A single-use cell culture flask needs its main shell, which holds the medium and carries growth face, neck and volume marks. Sizes in mm, from the floor's underside (z), the lid's standing edge (y) and the centreline.
- Clear, flat growth face: 225 cm² within 3%.
- Lid: closes the shell at z 46.1. Outline 137 × 196, shoulders from y 167 at 30° to the crosswise line, corners R9. Its skirt hangs to z 43.7, inner face 1.2 inside the outline. At the neck, 29.6 outside, it has a half collar with 0.3 of play and a saddle that is welded onto the neck's crown.
- Cap: neck axis through y 194.5, z 32.7, rising 4°; rim 28 along it; two-start thread, 32 outside, pitch 3, from 16 to 25; round bore, 26.8 at the mouth.
- Stacks on another lid, whose rim is 1.2 high, its inner face 2.2 inside the outline at the sides and 4.7 at the standing end. An air gap 8 wide breaks the rim at y 96, on the right seen from the standing end.
- Stands on end, level with the lid's edge.
- Marks every 50 mL to 850 mL.
- Lying flat, drops in the neck run back inside.
- Gamma sterilised; two million a year.

The growth face must be clear and flat and the neck round, so I mould the shell in one piece from medical polystyrene, open toward the lid. Walls are 1.6 mm, with a plain land on top for an ultrasonic weld, set 1.5 mm inside the lid's outline to leave the skirt 0.3 mm of play.

The tray lies tilted 4° in the mould, so that the bore's pin draws along the neck. The standing end therefore leans 4.5°, and two tapered ribs bring it level with the lid's edge. A steep ramp joins floor and bore, so drops run back without a dam. The flat floor comes to 220.5 cm².

The neck's crown rises 1.4 mm above the land. I let the land arch over it, to keep the neck's whole wall. Under the floor a 1.5 mm bead fits inside the next rim with 0.6 mm of play at the sides, and being taller than the rim it keeps the floor off the lid below. The ticks are placed from the inside shape.

The model, in build123d:

```python
"""Tray."""

from math import cos, pi, radians, sin, tan
from build123d import *

width, length = 137, 196  # over the lid
shoulder_y, shoulder_angle, corner_r = 167, 30, 9
depth = 44.5  # from the plasma-treated growth surface to the welded lid; lying flat, 400 mL stays just under the neck
end_angle = 4.5  # the standing end leans more than the other walls, because the mould opens square to the neck
ramp_y, ramp_angle, ramp_r = 187, 19.5, 3  # the ramp runs up into the neck's bore
wall, floor_r, draft_angle, rib_draft = 1.6, 0.6, 1, 5
slope, end_slope = tan(radians(draft_angle)), tan(radians(end_angle))
skirt_t = 1.2
skirt_h = 2.4
joint_gap, lead_in, lead_angle = 0.3, 0.5, 30  # the skirt and the neck's mouth have the same lead-in
lead_l = lead_in / tan(radians(lead_angle))
tray_inset = skirt_t + joint_gap
joint_z = wall + depth  # the tray is widest here
skirt_z, lid_z = joint_z - skirt_h, joint_z + wall
end_y = tray_inset + joint_z * end_slope  # where the floor's outer face begins
bead_inset, bead_w, bead_h = 2.7, 1.2, 1.5
gap_y, gap_l = 96, 8
foot_x, foot_from, foot_lands = 52, 1, (0.6, 1.4)
neck_z, neck_angle, neck_l, neck_d, neck_sunk, root_r = 32.7, 4, 28, 29.6, 5, 1
bore_d, bore_draft, lip = 26.8, 0.5, 0.2
thread_d, pitch, starts, turns, thread_from = 32, 3, 2, 1.5, 16
lead = starts * pitch
thread_to = thread_from + turns * lead
neck_plane = Plane((0, length - tray_inset, neck_z), x_dir=(-1, 0, 0), z_dir=(0, cos(radians(neck_angle)), sin(radians(neck_angle))))
step_ml, top_ml, long_ml = 50, 850, (400, 800)  # the ticks stand where the inside shape puts them
scale_z, tick_w, tick_l, hundred_l, long_l, mark_depth = 22.5, 0.5, 10, 13, 18, 0.12
panel_y, panel_z, panel_l, panel_w, panel_r = 135, 34.5, 51, 12, 1.5
patch_from, patch_l, patch_z, patch_w, patch_bevel = 7, 36, 23.5, 38, 65
pad_y, pad_d, pad_tip_d, relief_y = ramp_y - 1.5, 2.6, 2, 181  # the tray's gate, on the bead at the ramp's foot


def level(z, down=False):
    """A sketch plane at height z that faces up or down."""
    way = -1 if down else 1
    return Plane((0, 0, z), x_dir=(way, 0, 0), z_dir=(0, 0, way))


def turned(points, plane=Plane.XY):
    """A solid of revolution about the plane's normal; the (radius, height) points are closed to the axis."""
    with BuildPart() as solid:
        with BuildSketch(Plane.YZ):
            Polygon((0, points[0][1]), *points, (0, points[-1][1]), align=None)
        revolve(axis=Axis.Z)
    return plane * solid.part


def drafted(inset, z0, z1, angle=draft_angle, start=0, end=length):
    """A block of the flask's plan from start to end, inset from the lid's edge at z0 and narrowing toward z1."""
    top_x = width / 2 - (end - shoulder_y) / tan(radians(shoulder_angle))
    half = [(width / 2, start), (width / 2, shoulder_y), (top_x, end)]
    with BuildPart() as block:
        with BuildSketch(level(z0, down=z1 < z0)) as plan:
            Polygon(*half, *[(-x, y) for x, y in reversed(half)], align=None)
            fillet(plan.vertices(), corner_r)
            offset(amount=-inset)
        extrude(amount=abs(z1 - z0), taper=angle)
    return block.part


def ridge(inset, w, z0, z1, angle, **ends):
    """A rib that runs round the plan, w wide at its root z0, with both flanks drafted."""
    lean = abs(z1 - z0) * tan(radians(angle))
    return drafted(inset, z0, z1, angle, **ends) - drafted(inset + w - lean, z1, z0, angle, **ends)


def tub(inside):
    """The outside of the tray or the room in it, both taller than the neck's crown; a ramp rises from the floor to the neck."""
    skin, top = wall if inside else 0, lid_z + wall
    end = Plane((0, end_y, 0), z_dir=(0, -1, -end_slope)).offset(-skin)
    ramp = Plane((0, ramp_y, 0), z_dir=(0, cos(radians(ramp_angle)), -sin(radians(ramp_angle)))).offset(-skin)
    with BuildPart() as body:
        add(drafted(tray_inset + skin - (top - joint_z) * slope, top, skin, start=-2 * corner_r))
        split(bisect_by=end, keep=Keep.BOTTOM)
        fillet(body.faces().filter_by(end).edges().sort_by(Axis.Z)[1:-1], corner_r - tray_inset - skin)
        split(bisect_by=ramp, keep=Keep.BOTTOM)
        fillet(body.faces().filter_by(ramp).edges().sort_by(Axis.Z)[1:], ramp_r - skin)
        if inside:
            fillet(body.faces().sort_by(Axis.Z)[0].edges(), floor_r)
    return body.part


def bore_r(down):
    """The radius of the neck's bore, that far down from the rim."""
    return bore_d / 2 - down * tan(radians(bore_draft))


def bore():
    """The neck's bore: round and on the neck's axis, so that it drains inward when the flask lies flat."""
    return turned([(bore_r(neck_l + neck_sunk), -neck_sunk), (bore_r(lead_l), neck_l - lead_l), (bore_d / 2 + lead_in, neck_l)], neck_plane)


def outer_face(start, along, out, z):
    """A sketch plane at height z on the tray's wall; start is a point of the lid's edge beside that wall."""
    origin = Vector(*start, z) - Vector(out) * (tray_inset + (joint_z - z) * slope)
    return Plane(origin, x_dir=along, z_dir=(*out, -slope))


def fill_height(ml):
    """Where that much liquid stands in the upright flask."""
    inset = tray_inset + wall
    corners = 2 * (1 - pi / 4) * (corner_r - inset) ** 2
    return inset + depth / 2 * end_slope + (1000 * ml / depth + corners) / (width - 2 * inset - depth * slope)


r, crest = neck_d / 2, thread_d / 2
neck = turned([(r, -neck_sunk), (r, thread_from - (crest - r)), (crest, thread_from), (crest, thread_to),
               (r, thread_to + (crest - r)), (r, neck_l - lip), (r - lip, neck_l)], neck_plane)
with BuildPart() as tray:
    add(tub(inside=False))
    # The neck blends into the wall
    add(neck)
    fillet(tray.edges(Select.NEW), root_r)
    # Weld land: flat on the walls, and an arch over the neck's crown, which keeps its whole wall
    split(bisect_by=level(joint_z), keep=Keep.BOTTOM)
    add(neck)
    # Two ribs on the end wall stand level with the lid's skirt
    half = [(foot_lands[0] / 2, foot_from), (foot_lands[1] / 2, skirt_z - joint_gap)]
    with BuildSketch(Plane.XZ):
        with Locations((-foot_x, 0), (foot_x, 0)):
            Polygon(*half, *[(-x, z) for x, z in reversed(half)], align=None)
    extrude(amount=-end_y, taper=-rib_draft)
    # Room and bore
    add(tub(inside=True), mode=Mode.SUBTRACT)
    add(bore(), mode=Mode.SUBTRACT)
    # Stacking bead; it is relieved toward the gate's pad, so that the gate mark clears the shelf
    floor_inset = tray_inset + joint_z * slope
    add(ridge(bead_inset, bead_w, 0, -bead_h, rib_draft, start=end_y - floor_inset, end=ramp_y + floor_inset))
    fillet(tray.faces().sort_by(Axis.Z)[0].edges(), bead_w / 4)
    with Locations((0, pad_y, -bead_h / 2)):
        Cone(pad_tip_d / 2, pad_d / 2, bead_h)
    split(bisect_by=Plane((0, relief_y, -bead_h), z_dir=neck_plane.y_dir))
    # A break in the bead, in line with the rim's gap, lets air under the floor
    with BuildSketch(level(-bead_h)):
        with Locations((width / 2 - bead_inset, gap_y)):
            Rectangle(3 * bead_w, gap_l)
    extrude(amount=bead_h, taper=rib_draft, mode=Mode.SUBTRACT)
    # A scale on each side, and the textured panel on the left
    for side in (-1, 1):
        with BuildSketch(outer_face((side * width / 2, 0), (0, 1), (side, 0), scale_z)):
            for ml in range(step_ml, top_ml + 1, step_ml):
                with Locations((fill_height(ml), hundred_l / 2)):
                    Rectangle(tick_w, long_l if ml in long_ml else tick_l if ml % 100 else hundred_l, align=(Align.CENTER, Align.MAX))
            if side < 0:
                with Locations((panel_y, scale_z - panel_z)):
                    RectangleRounded(panel_l, panel_w, panel_r)
        extrude(amount=mark_depth, both=True, mode=Mode.SUBTRACT)
    # Frosted writing patch on the left shoulder, bevelled to release sideways; its grain, like the panel's, is a shallow recess
    a = radians(shoulder_angle)
    with BuildSketch(outer_face((-width / 2, shoulder_y), (cos(a), sin(a)), (-sin(a), cos(a)), patch_z).offset(-mark_depth)):
        with Locations((patch_from + patch_l / 2, 0)):
            Rectangle(patch_l, patch_w)
    extrude(amount=2 * mark_depth, taper=-patch_bevel, mode=Mode.SUBTRACT)

result = tray.part
```
